- Covers the front of a robot vacuum's deck, frames the start button and keeps the lid's pivots in their open saddles
- Datum: deck surface at the body's middle; y to the rear, z up, mm
- Outline continues the lid's: superellipse, half width 94.8, 101.3 ahead, exponent 3.9; top at z 3.5
- Middle of the seam with the lid: y −55, with a tongue about 65 wide reaching to y −62; gap 1
- Button: 44 × 17 at y −83.5; its flange is 1.3 wider all round and must stop at z 2.5, pushed up with 0.5 N
- Pivots: 3.6 diameter, y −73, z −1, ends at x ±15 to 18 and ±32 to 35
- Lid arms need x ±17.5 to 32.5 free up to z 2.5, from y −71 back
- Deck cups for 2.2 × 6.5 mm screws from below: (±41.5, −68), (±58, −88), seat z −4.5, 5.4 wide there, floor 2 thick
- 50,000 a year, indoor use

The panel is seen from above, so all its fixings are underneath. It is an ABS injection moulding with a 2 mm roof, parted and gated at its lower edge where the mark is hidden.

Four posts, 4.8 mm at the tip, reach down into the deck's cups and take 2.2 mm screws from below in 1.7 mm pilot holes.

The button's opening has 0.3 mm clearance all round. Below z 2.5 it widens to 1.6 mm beyond the button, which leaves a lip 1 mm thick. The button's flange stops under that lip, so the button can't come out upward.

Four small ribs end 0.2 mm above the lid's pivots. They close the open saddles, yet the pivots still turn freely. Over the two lid arms the roof is thinned to 1 mm to give them their room.

The model, in CadQuery:

```python
"""Front panel. x and y are the brief's; z is up from the floor, with the deck's surface at 74.5."""

import math
import cadquery as cq

SIDES = (1, -1)
WALL = 2
DRAFT, LEAST_DRAFT = 0.7, 0.55
ISLAND = (94.8, 101.3, 100.7, 3.9, 4.3)  # lid and front panel
STATIONS = 48
DECK_Z = 74.5
TOP_Z = 78
UNDER_Z = TOP_Z - WALL
PILOT_S = 1.7
BOSS_S = 5
SEAM_Y, TONGUE_Y, TONGUE_X, SEAM_GAP = -55, -62, 32.5, 1
HINGE_Y = -73
HINGE_Z = 73.5
HINGE_X = 25
ARM_W = 14
PIVOT_D = 3.6
PIVOT_L = 3
RELIEF_Z = 77
PANEL_SCREWS, CUP_Z = [(41.5, -68), (58, -88)], 70
BUTTON = (22, 8.5, 8.5, 4, 4)
BUTTON_Y = -83.5
BUTTON_FLANGE = 77


def both(points):
    """Each point and its twin on the other side."""
    return [(s * x, *rest) for x, *rest in points for s in SIDES]


def lean(length, draft=DRAFT):
    return abs(length) * math.tan(math.radians(draft))


def polar(r, angle):
    return r * math.cos(math.radians(angle)), r * math.sin(math.radians(angle))


def post(x, y, root, tip, d, draft=DRAFT):
    """A boss or a cored hole along z: d at its tip, wider by the draft at its root."""
    return cq.Solid.makeCone(
        d / 2 + lean(tip - root, draft),
        d / 2,
        abs(tip - root),
        cq.Vector(x, y, root),
        cq.Vector(0, 0, math.copysign(1, tip - root)),
    )


def pilot(x, y, mouth, floor, d):
    """A cored hole for a self-tapping screw: d where the thread grips."""
    return post(x, y, mouth + math.copysign(1, mouth - floor), floor, d - 2 * lean(abs(mouth - floor) - 2.5, LEAST_DRAFT), LEAST_DRAFT)


def block(x, y, length, width, root, tip):
    """A rib or pad along z: of these sizes at its tip, wider by the draft at its root."""
    grow = 2 * lean(tip - root)
    return (
        cq.Workplane("XY", origin=(x, y, root))
        .rect(length + grow, width + grow)
        .workplane(offset=tip - root)
        .rect(length, width)
        .loft(ruled=True)
    )


def stations(plan, z, inset=0):
    """Points all round a plan, which is a superellipse."""
    half, ahead, behind, full_ahead, full_behind = plan
    points = []
    for k in range(STATIONS):
        c, s = polar(1, 90 + 360 * k / STATIONS)
        length, full = (behind, full_behind) if s > 0 else (ahead, full_ahead)
        r = (abs(c) ** full + abs(s) ** full) ** (-1 / full)
        points.append(cq.Vector((half - inset) * r * c, (length - inset) * r * s, z))
    return points


def loop(points):
    parameters = [float(k) for k in range(len(points) + 1)]
    return cq.Wire.assembleEdges([cq.Edge.makeSpline(points, periodic=True, parameters=parameters)])


def drum(plan, *levels):
    """A solid on a plan through levels of (z, inset)."""
    return cq.Solid.makeLoft([loop(stations(plan, z, inset)) for z, inset in levels], True)


def island():
    """Lid and front panel as one body."""
    foot, side, bend, top = (
        loop(stations(ISLAND, z, inset))
        for z, inset in ((DECK_Z, -0.28), (TOP_Z - 0.7, -0.2), (TOP_Z - 0.2, 0.05), (TOP_Z, 0.55))
    )
    wall = cq.Workplane(obj=cq.Solid.makeLoft([foot, side], True)).faces("not >Z")
    crown = cq.Workplane(obj=cq.Solid.makeLoft([side, bend, top])).faces("not <Z")
    return cq.Solid.makeSolid(cq.Shell.makeShell(wall.vals() + crown.vals()))


def island_room(depth=WALL):
    return drum(ISLAND, (DECK_Z - 1, 0.6 * depth - 0.4), (TOP_Z - depth, 0.6 * depth + 0.2))


def past_seam(way):
    """All that lies on the lid's side of the seam (way 1) or on the panel's (-1)."""
    shift, step = way * SEAM_GAP / 2, SEAM_Y - TONGUE_Y
    half = [(TONGUE_X, TONGUE_Y + shift), (TONGUE_X + step, SEAM_Y + shift), (110, SEAM_Y + shift), (110, way * 120)]
    return (
        cq.Workplane("XY", origin=(0, 0, 50))
        .polyline(half + [(-x, y) for x, y in reversed(half)])
        .close()
        .extrude(40)
        .edges("|Z")
        .filter(lambda e: abs(e.Center().x) < 109.9)
        .fillet(6)
    )


def button_drum(*levels):
    return drum(BUTTON, *levels).translate(cq.Vector(0, BUTTON_Y, 0))


panel = (
    cq.Workplane(obj=island())
    .cut(cq.Workplane(obj=island_room()))
    .intersect(past_seam(-1))
    .cut(cq.Workplane(obj=button_drum((DECK_Z, -0.3), (TOP_Z + 1, -0.3))))
    .cut(cq.Workplane(obj=button_drum((DECK_Z, -1.6), (BUTTON_FLANGE, -1.55))))
)

for x, y in both(PANEL_SCREWS):
    panel = panel.union(cq.Workplane(obj=post(x, y, UNDER_Z + 0.5, CUP_Z, BOSS_S - 0.2)))
    panel = panel.cut(cq.Workplane(obj=pilot(x, y, CUP_Z, UNDER_Z, PILOT_S)))

keepers = [s * HINGE_X + k * (ARM_W + PIVOT_L + 0.4) / 2 for s in SIDES for k in SIDES]  # keep the pivots in
for x in keepers:
    panel = panel.union(block(x, HINGE_Y, 2, 2, UNDER_Z + 0.5, HINGE_Z + PIVOT_D / 2 + 0.2))

reliefs = (
    cq.Workplane("XY", origin=(0, (HINGE_Y + 2 + SEAM_Y) / 2, DECK_Z))
    .pushPoints([(s * HINGE_X, 0) for s in SIDES])
    .rect(ARM_W + 1, SEAM_Y - HINGE_Y - 2)
    .extrude(RELIEF_Z - DECK_Z)
)
panel = panel.cut(reliefs)

result = panel
```
